Two of these wheels drive and steer a 10.5 kg robotic mower on wet slopes up to 40%. That makes 40,000 a year.

Datum: axis of the drive pin, measured outward along the axle.
- Axle: 12 mm, 100 mm above the lawn. The pin through it is 4 × 24 mm and must turn the wheel with up to 6 N m.
- A shim and clip hold the wheel at +12 mm.
- The bearing housing reaches in to −3.5 mm; it is 34 mm across there and 40 mm over its ribs at −31 mm.
- A cover disc, 148 mm across, sits at +8 mm. Three legs, 10.6 mm wide at 74 mm radius, hook behind ledges at −4 mm, 120° apart. Seen from outside, the first is 8.5° clockwise from the pin.
- Mud and clippings must not clog the tread.

Grip on wet grass decides the outside. A drum of 79.5 mm radius carries two rows of twelve lugs, each about 20 mm high with a 12 mm wide stud at its tip. The rows are staggered by half a pitch, so a fresh lug bites every 15°, and the wide gaps let mud fall out.

The stagger also makes the wheel mouldable. The mould parts between the rows, and each half hollows the other row's lugs through the gaps of its own. No slides are needed, and every lug is hollow. The outer lugs' end faces are set in by 2 mm. A plain hollow that clears their edges would leave 6 mm behind them, twice the wall, to sink and cool slowly. So a narrower step takes these hollows 3 mm deeper, and leaves 3 mm behind the face and round the step, or about 4 mm at the drum. It leaves out the studs, which end 3.5 mm short of the face: there the plain hollow already leaves 2.5 mm, and the step would break through. All hollows open into the tread's gaps, and mud can stay in them, about 0.1 litre a wheel; whether clippings build up from there is to be tested.

Glass-filled PP is stiff and takes up no water. The pin lies in a slot across the hub. At 6 N m each end presses with 6 / 0.018 = 333 N. The round pin touches the slot's flat side along a line, so wear there is to be tested. Twelve ribs join drum and web; those that reach the hub slope back to clear the bearing housing. Windows in the web let the disc's legs through to their ledges.

CAD program (CadQuery, mm):

```python
"""Drive wheel. z runs outward from its inner face; the drive pin's axis, from which the brief measures, lies along y at z = 31."""

import math
import cadquery as cq

WALL = 3.0
COVE = 1.5
RIB_COVE = 0.8
SHUT_OFF = 3.2  # lean of the notches over the ledges, where the mould's halves shut on each other
PAD_Y = 126  # from the mower's middle to the face that the bearing housing is screwed to; the next pin and hub sizes start there
AXLE_D = 12
DRIVE_PIN_AT = 52
HUB_END = 64
WHEEL_Y = 147  # the wheel's inner face, from the mower's middle
WHEEL_W = 45
WHEEL_MID = 22
WHEEL_WEB = 36
DRUM_R = 79.5
LUGS = 12
LUG_TURN = 8.5
OUTER_LUG = [(76, 17, 0), (95, 12.5, 1.5)]
INNER_LUG = [(76, 7, 0), (95, 11.5, 1.5)]
STUD = (99.8, 6)  # top and half width of the stud on each lug
CAP_R = 74
CATCH_Z = 27


def whole(half):
    """A closed outline from one half, mirrored in the x axis."""
    return [*half, *((p[0], -p[1], *p[2:]) for p in reversed(half) if p[1])]


def oblong(x0, x1, y0, y1, r):
    return [(x0, y0, r), (x0, y1, r), (x1, y1, r), (x1, y0, r)]


def contour(corners, z=0.0, grow=0.0):
    """A closed wire through corners (x, y, radius) at height z, grown outward."""
    spots = [cq.Vector(c[0], c[1], z) for c in corners]
    hand = math.copysign(1, sum(a.cross(b).z for a, b in zip(spots, spots[1:] + spots[:1])))
    arcs = []
    for k, spot in enumerate(spots):
        come, go = (spot - spots[k - 1]).normalized(), (spots[(k + 1) % len(spots)] - spot).normalized()
        turn = math.atan2(come.cross(go).z, come.dot(go))
        if abs(turn) < 1e-9:
            continue
        inward = (go - come).normalized()
        convex = math.copysign(1, turn * hand)
        tip = spot - inward * (convex * grow / math.cos(turn / 2))
        if len(corners[k]) < 3 or not corners[k][2]:
            arcs.append((tip,))
            continue
        r = max(corners[k][2] + convex * grow, 0.3)
        leg = r * abs(math.tan(turn / 2))
        arcs.append((tip - come * leg, tip + inward * (r / math.cos(turn / 2) - r), tip + go * leg))
    edges = []
    for before, arc in zip(arcs[-1:] + arcs, arcs):
        edges.append(cq.Edge.makeLine(before[-1], arc[0]))
        if len(arc) > 1:
            edges.append(cq.Edge.makeThreePointArc(*arc))
    return cq.Wire.assembleEdges(edges)


def stack(corners, *levels):
    """An outline carried through levels (z, grow): drafted walls and chamfers."""
    return cq.Workplane(obj=cq.Solid.makeLoft([contour(corners, z, grow) for z, grow in levels], True))


def drafted(corners, z0, z1, grow=0.0, draft=1.0):
    """An outline extruded from z0 to z1, where it is smaller by the draft."""
    return stack(corners, (z0, grow), (z1, grow - abs(z1 - z0) * math.tan(math.radians(draft))))


def upright(corners, z=0.0):
    """A face in the XZ plane, or at z along its normal."""
    return cq.Face.makeFromWires(contour(corners, z).moved(cq.Location(cq.Plane.named("XZ"))))


def turned(profile, z=0.0):
    """A profile of corners (diameter, height, radius) revolved about the z axis, its heights counted from z."""
    face = upright([(d / 2, *rest) for d, *rest in profile])
    solid = cq.Solid.revolve(face, 360, cq.Vector(0, 0, 0), cq.Vector(0, 0, 1))
    return cq.Workplane(obj=solid.moved(cq.Location((0, 0, z))))


def across(corners, y0, y1):
    """A side view (x, z, radius) extruded from y0 to y1."""
    return cq.Workplane(obj=cq.Solid.extrudeLinear(upright(corners, -y0), cq.Vector(0, y1 - y0, 0)))


def spread(piece, angles):
    """Copies of a piece, turned about the z axis."""
    return cq.Workplane().newObject([piece.val().moved(cq.Location((0, 0, 0), (0, 0, a))) for a in angles])


def blunt(core, z, r):
    """A core whose edges at height z are rounded, so that it leaves a radius in the piece."""
    edges = core.edges().filter(lambda e: abs(e.Center().z - z) < 0.01).vals()
    return cq.Workplane(obj=core.val().fillet(r, edges))


PIN_SLOT_Z = PAD_Y - WHEEL_Y + DRIVE_PIN_AT + 2  # floor of the drive pin's slot, from the wheel's inner face
OUTER_ANGLES = [k * 360 / LUGS for k in range(LUGS)]
INNER_ANGLES = [(k + 0.5) * 360 / LUGS for k in range(LUGS)]


def lug_outline(lug):
    return whole([*lug, (lug[-1][0], STUD[1] + 0.6, 0), (*STUD, 0)])


def lug_pockets(outer):
    """The lugs of each row are cored from the other side, through the gaps of the other row."""
    if outer:
        root, start, floor = [(DRUM_R + 0.4, 12.6, 1.5), (92.4, 9.8, 1.5)], WHEEL_MID - 0.01, WHEEL_W - 6
    else:
        root, start, floor = [(DRUM_R + 1.2, 4, 3.5), (92.4, 8.2, 1.5)], WHEEL_MID + 0.01, 3
    pocket = blunt(drafted(whole([*root, (92.4, 3.6, 0), (97.2, 3.2, 1.5)]), start, floor), floor, RIB_COVE)
    if outer:  # a narrower step runs on to leave one wall behind the set-in end face; it leaves out the stud, which ends lower
        step = [(DRUM_R + 0.2, 11.2, 1.5), (90.3, 8.8, 1.5)]
        pocket = pocket.union(blunt(drafted(whole(step), start, WHEEL_W - WALL), WHEEL_W - WALL, RIB_COVE))
    return spread(pocket, OUTER_ANGLES if outer else INNER_ANGLES)


def wheel_inside():
    """The room inside the drum, with hub, ribs and the ledges that the centre disc snaps behind."""
    hub = PAD_Y - WHEEL_Y + DRIVE_PIN_AT
    hub_top_d = 20 + 2 * 9 * math.tan(math.radians(1))
    room = (
        turned([(0, -1), (2 * DRUM_R - 6.4, -1), (2 * DRUM_R - 7.4, WHEEL_WEB), (0, WHEEL_WEB)])
        .cut(turned([(0, 0), (20, 0), (hub_top_d, 9), (0, 9)], hub - 2.5))
        .cut(drafted(oblong(-4.6, 4.6, -15, 15, 3), hub - 2.5, WHEEL_WEB + 1, draft=-1))
        .cut(turned([(87.4, WHEEL_WEB + 1), (92.6, WHEEL_WEB + 1), (92, 8), (88, 8)]))
    )
    for k in range(LUGS):
        start = [(45, WHEEL_WEB + 1), (45, 9)] if k % 2 else [(8, WHEEL_WEB + 1), (8, hub - 2), (21, hub - 2), (43, 9)]
        spoke = across([*start, (DRUM_R - 2, 3), (DRUM_R - 2, WHEEL_WEB + 1)], -2, 2).intersect(
            drafted(whole([(5, -1.3), (DRUM_R, -1.3)]), WHEEL_WEB + 2, 2, draft=0.5)
        )
        room = room.cut(spread(spoke, [k * 360 / LUGS]))
    # the upright corners first, then the long edges along the web: the order shapes the patches where they meet
    corners = sorted(
        (e for e in room.val().Edges() if e.Length() > 12 and e.BoundingBox().zmax > WHEEL_WEB - 0.1),
        key=lambda e: e.positionAt(0.5).z,
    )
    room = cq.Workplane(obj=room.val().fillet(RIB_COVE, corners))  # more would thicken the crossings until they sink
    ledge = drafted(oblong(CAP_R + 0.15, DRUM_R - 1.5, -7.2, 7.2, 0), CATCH_Z, WHEEL_WEB + 1, draft=-0.5)
    return room.cut(spread(ledge, catch_angles())).union(
        drafted(oblong(-2.1, 2.1, -12.4, 12.4, 0), hub - 3, PIN_SLOT_Z, 0.05, 0.5)  # slot for the drive pin
    )


def catch_angles():
    return [90 - LUG_TURN + 120 * k for k in range(3)]


def catch_windows():
    """Through the web and down to the ledges, for the centre disc's legs."""
    top, ledge = WHEEL_WEB + WALL + RIB_COVE, CATCH_Z + 2
    notch = drafted(oblong(CAP_R, CAP_R + 2, -5.3, 5.3, 0), ledge, top, draft=-SHUT_OFF).intersect(
        drafted(oblong(CAP_R - 4, CAP_R + 1.3, -9, 9, 0), ledge - 1, top + 1, draft=-0.5)
    )
    window = drafted(oblong(CAP_R - 4, CAP_R + 0.1, -6.4, 6.4, 0), WHEEL_WEB, top, draft=-0.5).union(notch)
    return spread(window, catch_angles())


def wheel_recess():
    """Seat of the centre disc, with the axle's bore and the windows for the disc's legs."""
    end = PAD_Y - WHEEL_Y + HUB_END
    d = AXLE_D + 0.1
    seat = turned([(0, WHEEL_W + 1), (2 * CAP_R + 3.8, WHEEL_W + 1), (2 * CAP_R + 3.6, WHEEL_WEB + WALL, RIB_COVE), (20.2, WHEEL_WEB + WALL, COVE), (20, end), (0, end)])
    bore = turned([(0, 0.2), (d + 1, 0.2), (d, -0.3), (d, -15), (0, -15)], end)
    return seat.union(bore).union(catch_windows())


def wheel_outside():
    """The drum with its two staggered rows of lugs."""
    drum = (
        cq.Workplane("XZ")
        .polyline([(0, 0), (DRUM_R - 0.4, 0), (DRUM_R, WHEEL_MID), (DRUM_R - 0.4, WHEEL_W - 2), (DRUM_R - 1.4, WHEEL_W - 1), (0, WHEEL_W - 1)])
        .close()
        .revolve(360, (0, 0), (0, 1))
    )
    face = stack(whole(OUTER_LUG), (WHEEL_W - 5, -0.8), (WHEEL_W - 3.5, -0.9), (WHEEL_W - 3.4, -2), (WHEEL_W, -2.4))
    outer = drafted(lug_outline(OUTER_LUG), WHEEL_MID, WHEEL_W - 3.5).union(face)
    inner = drafted(lug_outline(INNER_LUG), WHEEL_MID, 0.4)
    return drum.union(spread(outer, OUTER_ANGLES)).union(spread(inner, INNER_ANGLES))


result = (
    wheel_outside()
    .cut(lug_pockets(True))
    .cut(lug_pockets(False))
    .cut(wheel_inside())
    .cut(wheel_recess())
)
```
